- Job: closes the underside of a grab's head, ties its five bays together and carries the oil distributor. Bays are 72° apart. Datum: the head's vertical axis.
- Each bay has two upright cheeks, 15 mm thick, with inner faces 66 mm either side of the bay's centre line. Each cheek has a tab 40 mm long and 10 mm deep, centred 145 mm out along the bay.
- A tine swings between the cheeks. When shut, its underside crosses the level of this plate's top face at 212 mm radius and slopes down and outward at 45°.
- The distributor stands in the middle: a 20 mm pilot, 5 mm long, and three M10 screws from below on a 38 mm radius, in line with bays 1, 3 and 5.
- Load: tines that close hard on a small lump pull each bay outward with 28 kN at this level.
- Outdoors, in scrap. 60 a year.

The plate has to tie ten cheeks together, yet leave every tine free to swing under it. One laser-cut S355 blank does both.

It is a 476 mm disc with five notches, each 132 mm wide to match the cheeks' inner faces and starting at 200 mm radius. That leaves about 8 mm to the shut tine; an uncut disc would be struck. The arms left between the notches carry the cheeks further out. Inner corners have 6 mm radii so that no crack starts there.

Thickness is 12 mm. Across one bay, less the pilot hole, 28 kN acts on 112 × 12 mm, or 21 MPa. It also leaves the 10 mm tabs 2 mm below the surface, with room for weld.

The ten slots are 0.3 mm larger than the tabs, so the plate acts as the head's own welding jig. A 20.3 mm hole centres the distributor, and three 11 mm holes clear its screws.

The model, in build123d:

```python
"""Bottom plate."""

import math
from build123d import *

TINES = 5
PITCH = 360 / TINES
AZIMUTHS = [-54 + PITCH * i for i in range(TINES)]
SLOT_PLAY = 0.3  # of a tab or spigot in a laser-cut opening
CHEEK_T, CHEEK_IN = 15, 66
CHEEK_OUT = CHEEK_IN + CHEEK_T
TAB_X = 145
TAB_L = 40
PLATE_T = 12
BOTTOM_D, BOTTOM_NOTCH = 476, 200
STAR_PILOT_D = 20
STAR_SCREW_R, STAR_SCREWS, STAR_SCREW_D = 38, [AZIMUTHS[i] for i in (0, 2, 4)], 10


def sin(a):
    return math.sin(math.radians(a))


def cos(a):
    return math.cos(math.radians(a))


def swung(angle, x, y=0):
    """A point turned about z."""
    return (x * cos(angle) - y * sin(angle), x * sin(angle) + y * cos(angle))


def cheek_slots(play):
    with BuildSketch() as slots:
        with PolarLocations(TAB_X, TINES, AZIMUTHS[0]):
            with GridLocations(0, CHEEK_IN + CHEEK_OUT, 1, 2):
                Rectangle(TAB_L + play, CHEEK_T + play)
    return slots.sketch


def bottom_plate_outline():
    with BuildSketch() as bottom:
        Circle(BOTTOM_D / 2)
        with PolarLocations(BOTTOM_NOTCH, TINES, AZIMUTHS[0]):
            Rectangle(BOTTOM_D, 2 * CHEEK_IN, align=(Align.MIN, Align.CENTER), mode=Mode.SUBTRACT)
        fillet([v for v in bottom.vertices() if math.hypot(v.X, v.Y) < BOTTOM_D / 2 - 1], PLATE_T / 2)
        add(cheek_slots(SLOT_PLAY), mode=Mode.SUBTRACT)
        Circle((STAR_PILOT_D + SLOT_PLAY) / 2, mode=Mode.SUBTRACT)
        with Locations([swung(a, STAR_SCREW_R) for a in STAR_SCREWS]):
            Circle((STAR_SCREW_D + 1) / 2, mode=Mode.SUBTRACT)
    return bottom.sketch


outline = bottom_plate_outline()
thickness = PLATE_T

with BuildPart() as part:
    extrude(outline, amount=thickness, dir=(0, 0, 1))

result = part.part
```
